- Housing of a right-angle worm gearbox with 0.36 L of oil. Datum: the output axis and its mid-plane.
- Wheel: 107 mm across, put in from one side. That opening takes a cover with a 112 mm spigot, seated 40 mm out, with eight M6 on 124 mm.
- Other side: 75 x 16 mm bearing starting 30 mm out, then a 65 mm seal. Mounting face at 53 mm, 80 mm spigot, eight M8 on 95 mm.
- Worm: axis 63 mm up, in two 52 mm taper bearings, outer faces 64 mm (input end) and 60 mm out. Input flange 72 mm out, four M6 on 67 mm.
- Base: 72 mm down, M8 bolts on 100 x 85 mm.
- Loads: 184 Nm output torque, 6,270 N radial, 3.7 kN worm thrust either way.
- About 140 W of heat; halls at 40 °C, hosed down.
- 6,000 a year, for a drive that one fitter lifts.

One fitter has to lift the drive, so the casing is aluminium A380; iron would weigh about 2.6 times as much. At 6,000 a year a die with four slides pays. Fits and faces are machined afterwards, and the outside is powder coated.

A 7 mm rim carries the foot holes. The worst foot bolt pulls (6,270 x 0.072 + 184) / 0.1 / 2 = 3.2 kN on it, which needs a test. 

Between the side recesses the body would be a slab 43 mm thick. Four grooves, 7 mm wide and about 41 mm deep, run round its edge. They keep the walls even for casting and add cooling surface.

The wheel passes through the 112 mm mouth of a drum with 4 to 6 mm walls. The worm's bearing seats are bored on one axis. Opposite the input, a circlip in a 55 mm groove takes the thrust that way: 3,700 N on 252 mm² is 15 MPa.

The part in build123d (millimetres):

```python
"""Casing, from the middle of the output axis: z runs along that axis to the cover, y is up, and x runs along the worm to the input."""

from collections import namedtuple
from math import copysign, cos, radians, sin, tan
from build123d import *

DRAFT, DEEP_DRAFT, POCKET_DRAFT, FACE_DRAFT = 1.5, 1, 3, 0.6
STOCK = 0.6
EDGE = 0.5
WALL = 4.5
SNUG = 0.02
LEAD_IN = 20
CORD_LEAD = 2
JACKET_LEAD = 1
PITCH = {3: 0.5, 4: 0.7, 5: 0.8, 6: 1, 8: 1.25, 10: 1, 20: 1.5}
CORE = {3: 2.5, 4: 3.3, 5: 4.2, 6: 5, 8: 6.8, 10: 9, 20: 18.5}
Ring = namedtuple("Ring", "bore d w")
OUT_BEARING, WORM_BEARING = Ring(45, 75, 16), Ring(25, 52, 16.25)
OUT_SEAL = Ring(45, 65, 8)
BORE_CLIP = Ring(46, 55, 2)
BORE_GROOVE_W = 2.15
OUT_SHIM = Ring(60, 75, 0.5)
PLUG_M = 10
PLUG_LENGTH = 8
PLUG_SEAT_D = 16
WORM_CENTRES = 63
CASE_HALF, CASE_TOP, CASE_SIDE, RIM, PAD, PAD_H, CASE_CORNER = 72, 102, 51.5, 7, 38, 0.7, 3
FOOT_HOLE, FOOT_X, FOOT_Z, FOOT_UPPER = 8.5, 50, 42.5, 80
FLOOR_Z, RIB_TOP, RIB_W, RIB_YS, TOP_RIB_Y, TOP_RIB_LENGTH = 21.5, 38, 3, (43, 53, 63), 73, 73
RIB_ROOT_X, RIB_ROOT_Y = 31.5, 50.5  # fills the sharp corner between rib and drum
TABLET_W, TABLET_H, TABLET_TOP = 50, 14, 31
WINDOW_X, WINDOW_Y, WINDOW_W, WINDOW_H = 41.5, -62, 17, 4
STUB_D, STUB_Y, STUB_END = 8, 25, -56
DRUM_D, DRUM_BORE, M6_BOSS_D, BRIDGE_W = 121, 112, 12, 7
BARREL_D, TUNNEL_D, FAR_BOSS_D, FAR_BOSS_X, NEAR_BOSS_D, NEAR_BOSS_X = 56, 48, 61, -38, 62, 44
GROOVE_W, GROOVE_PITCH, GROOVE_DEPTH = 7, 9, 42  # cooling grooves round the edge
EAR_CIRCLE, EAR_R, EAR_W, EAR_X, CASE_BOSS_D, FACE_WEB_W = 67, 39, 15, 50.5, 20, 11
FAR_BEARING_X = -60
SEAT_END = 43
PLUG_Y = 20
PLUG_SINK = 3.5
FACE_Z, SPIGOT_Z, SPIGOT_D, FACE_CIRCLE, FACE_THREAD = 53, 56, 80, 95, 14
LOBE_R, LOBE_ANGLE, VALLEY_R, VALLEY_ANGLE, PIP_D = 55.5, 6, 47.5, 17, 8.5
LOBE_POCKET = [(41.5, 6.5), (48.5, 6.5), (42.7, 13.5), (39.7, 13.5)]
ARC_R, ARC_W, ARC_SPAN, ARC_FLOOR = 36.2, 2.6, 82, 49.5
OUT_BEARING_Z = 30
SIDE_WALL_Z = 40.5
FACE_BOSS_D = 15
COVER_SEAT_Z = 40
COVER_RING_Z = 43
COVER_TOP_Z = 45
COVER_CIRCLE = 124
COVER_ROOM_D = 138
COVER_THREAD = 11
END_PLAY = 0.1
EAR_THREAD = 13
BORE_CLIP_X = FAR_BEARING_X - BORE_CLIP.w
OUT_FLOOR = OUT_BEARING_Z + OUT_BEARING.w + OUT_SHIM.w + END_PLAY / 2
DOWN = (Align.CENTER, Align.CENTER, Align.MAX)
FLIP = Rot(Y=180)
SIDES = [Rot(Z=90 * k) * Rot(X=-90) for k in range(4)]  # z outward: top, end opposite the input, bottom, input end


def polar(d, angles):
    return [(d / 2 * cos(radians(a)), d / 2 * sin(radians(a))) for a in angles]


def circle_of(d, count, start=0):
    return polar(d, [start + 360 * k / count for k in range(count)])


def at(points, z=0):
    return [Pos(x, y, z) for x, y in points]


FACE_HOLES, COVER_HOLES = circle_of(FACE_CIRCLE, 8), circle_of(COVER_CIRCLE, 8, 22.5)
EAR_HOLES = circle_of(EAR_CIRCLE, 4)
FOOT_HOLES = [(x, z) for x in (-FOOT_X, FOOT_X) for z in (-FOOT_Z, FOOT_Z)]
END_HOLES = [(y, z) for y in (-FOOT_X, FOOT_UPPER) for z in (-FOOT_Z, FOOT_Z)]


def spigot(d, tip, root, face_d):
    """Outline of a chamfered spigot and the face round it."""
    return [(d - 2 * EDGE, tip), (d, tip + copysign(EDGE, root - tip)), (d, root), (face_d, root)]


def seat(d, mouth, floor):
    """Outline of a chamfered bore."""
    return [(d + 2 * EDGE, mouth), (d, mouth + copysign(EDGE, floor - mouth)), (d, floor)]


def lead_in(d, mouth, floor, length):
    """Outline of a bore that takes rubber, with a shallow cone at its mouth."""
    return [(d + 2 * lean(length, LEAD_IN), mouth), (d, mouth + copysign(length, floor - mouth)), (d, floor)]


def lean(depth, draft=FACE_DRAFT):
    """How far a drafted face falls away at this depth from the die's parting."""
    return abs(depth) * tan(radians(draft))


SIDE_SPIGOT = spigot(SPIGOT_D - SNUG, SPIGOT_Z, FACE_Z, DRUM_D)
SIDE_SEAT = [*seat(OUT_BEARING.d, OUT_BEARING_Z, OUT_FLOOR), (OUT_SEAL.d, OUT_FLOOR), (OUT_SEAL.d, SPIGOT_Z - STOCK)]
SEAL_LEAD = lead_in(OUT_SEAL.d, SPIGOT_Z, FACE_Z, JACKET_LEAD)


def revolved(outline, mode=Mode.ADD):
    """Revolves (diameter, z) or (diameter, z, corner radius) points about z."""
    with BuildPart() as body:
        with BuildSketch(Plane.XZ) as section:
            Polygon(*[(p[0] / 2, p[1]) for p in outline], align=None)
            for d, z, radius in (p for p in outline if len(p) == 3):
                fillet(section.vertices().sort_by_distance((d / 2, z, 0))[0], radius)
        revolve(axis=Axis.Z)
    add(body.part, mode=mode)


def turned(outline, mode=Mode.ADD):
    """All that lies between an outline and the axis."""
    revolved([(0, outline[0][1]), *outline, (0, outline[-1][1])], mode)


def bored(outline):
    turned(outline, Mode.SUBTRACT)


def faced(outline):
    """Takes the casting's stock off a spigot and its face."""
    tip, (face_d, root) = outline[0][1], outline[-1]
    beyond = tip + copysign(2 * STOCK, tip - root)
    turned([*outline, (face_d, beyond)], Mode.SUBTRACT)


def tube(bore, d, start, end, mode=Mode.ADD):
    revolved([(bore, start), (d, start), (d, end), (bore, end)], mode)


def drafted(sketch, start, end, mode=Mode.ADD, draft=DRAFT):
    """Extrudes a sketch from z = start to z = end, narrowing by the draft."""
    with BuildPart() as prisms:
        for face in sketch.faces():
            prism = Solid.extrude(face, (0, 0, end - start))
            walls = [f for f in prism.faces() if abs(f.normal_at().Z) < 0.5]
            add(prism.draft(walls, Plane.XY, copysign(draft, end - start)))
    add(Pos(Z=start) * prisms.part, mode=mode)


def boss(d, start, end, mode=Mode.ADD, draft=DRAFT, radius=None):
    """A round boss, d across at z = start, narrowing to a rounded or square end."""
    small = d - 2 * lean(end - start, draft)
    turned([(d, start), (small, end, radius) if radius else (small, end)], mode)


def cored(d, start, end, draft=DRAFT, radius=None):
    boss(d, start, end, Mode.SUBTRACT, draft, radius)


def pilot(d, start, end):
    """The cored lead of a hole that is drilled to d."""
    cored(d - STOCK, start, end)


def rect(w, h, radius=0):
    with BuildSketch() as sketch:
        RectangleRounded(w, h, radius) if radius else Rectangle(w, h)
    return sketch.sketch


def arc_pockets(r, w, arcs, mouth, floor):
    with BuildSketch() as sketch:
        for start, span in arcs:
            SlotArc(Edge.make_circle(r, start_angle=start, end_angle=start + span), w)
    drafted(sketch.sketch, mouth, floor, Mode.SUBTRACT, POCKET_DRAFT)


def ears(reach, w):
    """Sketch of four round-ended ears on the axes."""
    with BuildSketch() as sketch:
        for angle in (0, 90):
            SlotOverall(2 * reach, w, rotation=angle)
    return sketch.sketch


def drilled(d, depth):
    Cylinder(d / 2, depth, align=DOWN, mode=Mode.SUBTRACT)


def drill_depth(m, thread):
    return thread + 3 * PITCH[m]


def tapped(m, thread):
    drilled(m, thread)
    drilled(CORE[m], drill_depth(m, thread))


def side_wall():
    """The bearing wall with its lobed mounting face, as cast on both cover and casing."""
    with BuildPart() as wall:
        boss(DRUM_BORE, SIDE_WALL_Z, COVER_RING_Z)
        with BuildSketch(mode=Mode.PRIVATE) as lobes:
            corners = [(VALLEY_R, -VALLEY_ANGLE), (LOBE_R, -LOBE_ANGLE), (LOBE_R, LOBE_ANGLE), (VALLEY_R, VALLEY_ANGLE)]
            Polygon(*[polar(2 * r, [45 * k + a])[0] for k in range(8) for r, a in corners], align=None)
        drafted(lobes.sketch, COVER_RING_Z, FACE_Z + STOCK)
        with Locations(circle_of(FACE_CIRCLE, 8, 22.5)):
            boss(PIP_D, COVER_RING_Z, FACE_Z + STOCK)
        with BuildSketch(mode=Mode.PRIVATE) as pockets:
            Polygon(*LOBE_POCKET, align=None)
            Polygon(*[(x, -y) for x, y in reversed(LOBE_POCKET)], align=None)
            fillet(pockets.vertices(), 1)
        with PolarLocations(0, 8):
            drafted(pockets.sketch, FACE_Z + STOCK, COVER_TOP_Z + 1, Mode.SUBTRACT, POCKET_DRAFT)
        boss(SPIGOT_D + 2 * STOCK, FACE_Z, SPIGOT_Z + STOCK)
        arc_pockets(ARC_R, ARC_W, [(90 * k - ARC_SPAN / 2, ARC_SPAN) for k in range(4)], SPIGOT_Z + STOCK, ARC_FLOOR)
        boss(OUT_BEARING.d + 2 * WALL, SIDE_WALL_Z, OUT_BEARING_Z)
        with PolarLocations(DRUM_BORE / 2 - RIB_W, 8):
            drafted(rect(WALL, FACE_WEB_W), SIDE_WALL_Z, OUT_BEARING_Z + 1)
        with Locations(FACE_HOLES):
            boss(FACE_BOSS_D, SIDE_WALL_Z, OUT_BEARING_Z + 1)
            pilot(CORE[8], FACE_Z + STOCK, FACE_Z - drill_depth(8, FACE_THREAD) + STOCK)
        cored(OUT_BEARING.d - 2 * STOCK, OUT_BEARING_Z, OUT_FLOOR - STOCK)
        cored(OUT_SEAL.d - 2 * STOCK, COVER_TOP_Z, SPIGOT_Z + STOCK)
    return wall.part


def add_side_wall(place):
    Hole(SPIGOT_D / 2)
    with Locations(place), Locations(at(FACE_HOLES, FACE_Z)):
        drilled(CORE[8], FACE_THREAD)
    add(place * side_wall())


def machine_side():
    faced(SIDE_SPIGOT)
    bored(SIDE_SEAT)
    bored(SEAL_LEAD)
    with Locations(at(FACE_HOLES, FACE_Z)):
        tapped(8, FACE_THREAD)


WORM_AXIS = Pos(Y=WORM_CENTRES) * Rot(Y=90)
PLUG_PLACE = Pos(PLUG_SINK - CASE_HALF, PLUG_Y) * Rot(Y=-90)
CASE_HEIGHT, CASE_MIDDLE = CASE_TOP + CASE_HALF, (CASE_TOP - CASE_HALF) / 2


def casing_casting():
    end = CASE_HALF + STOCK
    with BuildPart() as casting:
        with BuildSketch() as outline:
            with Locations((0, CASE_MIDDLE)):
                RectangleRounded(2 * (CASE_HALF - PAD_H), CASE_HEIGHT - 2 * PAD_H, CASE_CORNER)
                with GridLocations(2 * end - PAD, CASE_HEIGHT + 2 * STOCK - PAD, 2, 2):
                    Rectangle(PAD, PAD)
            fillet(outline.vertices().sort_by_distance((0, CASE_MIDDLE, 0))[-4:], CASE_CORNER)
        extrude(amount=CASE_SIDE, both=True)
        for side, reach in zip(SIDES, (CASE_TOP + STOCK, end, end, end)):
            with Locations(side), GridLocations(0, GROOVE_PITCH, 1, 4):
                drafted(rect(2 * CASE_HEIGHT, GROOVE_W), reach, reach - GROOVE_DEPTH, Mode.SUBTRACT)
        for way in (1, -1):
            with Locations((0, CASE_MIDDLE)):
                drafted(rect(2 * (CASE_HALF - RIM), CASE_HEIGHT - 2 * RIM, 0.8), way * CASE_SIDE, way * FLOOR_Z, Mode.SUBTRACT, DEEP_DRAFT)
            with Locations([(x, WINDOW_Y) for x in (-WINDOW_X, WINDOW_X)]):
                drafted(rect(WINDOW_W, WINDOW_H, 1), way * FLOOR_Z, way * 1.5 * GROOVE_PITCH, Mode.SUBTRACT, POCKET_DRAFT)
            with Locations([(0, y) for y in RIB_YS]):
                drafted(rect(2 * CASE_HALF - RIM, RIB_W), way * FLOOR_Z, way * RIB_TOP)
            with Locations([(x, RIB_ROOT_Y) for x in (-RIB_ROOT_X, RIB_ROOT_X)]):
                drafted(rect(RIM, RIM), way * FLOOR_Z, way * RIB_TOP)
            with Locations((0, TOP_RIB_Y)):
                drafted(rect(TOP_RIB_LENGTH, RIB_W, 1), way * FLOOR_Z, way * RIB_TOP)
            with Locations((0, WORM_CENTRES)):
                drafted(rect(TABLET_W, TABLET_H, TABLET_H / 3), way * FLOOR_Z, way * TABLET_TOP)
        boss(DRUM_D + 1, 0, COVER_SEAT_Z + STOCK, draft=DEEP_DRAFT)
        boss(DRUM_D + 1, 0, -COVER_TOP_Z, draft=POCKET_DRAFT, radius=CASE_CORNER)
        with Locations(COVER_HOLES):
            boss(M6_BOSS_D, FLOOR_Z, COVER_SEAT_Z + STOCK)
        with PolarLocations(CASE_HALF - M6_BOSS_D, 3, 180, 270), GridLocations(0, 2 * COVER_HOLES[0][1], 1, 2):
            drafted(rect(M6_BOSS_D + 2, BRIDGE_W), FLOOR_Z, COVER_SEAT_Z + STOCK)
        with Locations(WORM_AXIS):
            turned([(FAR_BOSS_D - 1, -end), (FAR_BOSS_D, FAR_BOSS_X - 1), (BARREL_D, FAR_BOSS_X),
                    (BARREL_D, NEAR_BOSS_X - 1), (NEAR_BOSS_D, NEAR_BOSS_X), (NEAR_BOSS_D - 1, end)])
            drafted(ears(EAR_R, EAR_W), EAR_X, end)
            drafted(rect(CASE_BOSS_D, 2 * EAR_R, RIM), EAR_X, end)
            for holes, floor in ((EAR_HOLES[:3], EAR_X + 2), (EAR_HOLES[3:], EAR_X - 1.5)):
                with Locations(holes):
                    cored(CORE[6] - EDGE, end, floor, FACE_DRAFT)
            with GridLocations(2 * FLOOR_Z, 2 * STUB_Y, 2, 2):
                boss(STUB_D, RIM - end, STUB_END, radius=CASE_CORNER)
        with Locations(PLUG_PLACE):
            boss(CASE_BOSS_D, -PLUG_Y, PLUG_SINK + STOCK)
            pilot(CORE[PLUG_M], PLUG_SINK + STOCK, 2 - 2 * PLUG_LENGTH)
        with Locations(COVER_HOLES):
            pilot(CORE[6], COVER_SEAT_Z + STOCK, COVER_SEAT_Z - drill_depth(6, COVER_THREAD))
        cored(DRUM_BORE - 2 * STOCK, COVER_SEAT_Z + STOCK, -SIDE_WALL_Z, DEEP_DRAFT)
        add_side_wall(FLIP)
        with Locations(WORM_AXIS, WORM_AXIS * FLIP):
            cored(WORM_BEARING.d - 2 * STOCK, end, SEAT_END + STOCK, DEEP_DRAFT)
            cored(TUNNEL_D, SEAT_END + STOCK, 0, DEEP_DRAFT)
    return casting.part


with BuildPart() as casing:
    add(casing_casting())
    with Locations((0, CASE_MIDDLE)):
        Box(2 * CASE_HALF, CASE_HEIGHT, CASE_HEIGHT, mode=Mode.INTERSECT)
    with Locations(FLIP):
        machine_side()
    tube(0, COVER_ROOM_D, COVER_SEAT_Z, CASE_SIDE, Mode.SUBTRACT)
    bored(lead_in(DRUM_BORE, COVER_SEAT_Z, OUT_BEARING_Z - 1, CORD_LEAD))
    with Locations(at(COVER_HOLES, COVER_SEAT_Z)):
        tapped(6, COVER_THREAD)
    with Locations(WORM_AXIS, WORM_AXIS * FLIP):
        bored(lead_in(WORM_BEARING.d, CASE_HALF, SEAT_END, CORD_LEAD))
    with Locations(WORM_AXIS):
        tube(0, BORE_CLIP.d, BORE_CLIP_X, BORE_CLIP_X + BORE_GROOVE_W, Mode.SUBTRACT)
        with Locations(at(EAR_HOLES, CASE_HALF)):
            tapped(6, EAR_THREAD)
    with Locations(PLUG_PLACE):
        tube(0, PLUG_SEAT_D, 0, PLUG_SINK, Mode.SUBTRACT)
        drilled(PLUG_M, PLUG_LENGTH + 2)
        drilled(CORE[PLUG_M], 3 * PLUG_LENGTH)
    with Locations(SIDES[0] * Pos(Z=CASE_TOP), SIDES[2] * Pos(Z=CASE_HALF)), Locations(FOOT_HOLES):
        drilled(FOOT_HOLE, RIM + 1)
    with Locations(SIDES[1] * Pos(Z=CASE_HALF)), Locations(END_HOLES):
        drilled(FOOT_HOLE, RIM + 1)

result = casing.part
```
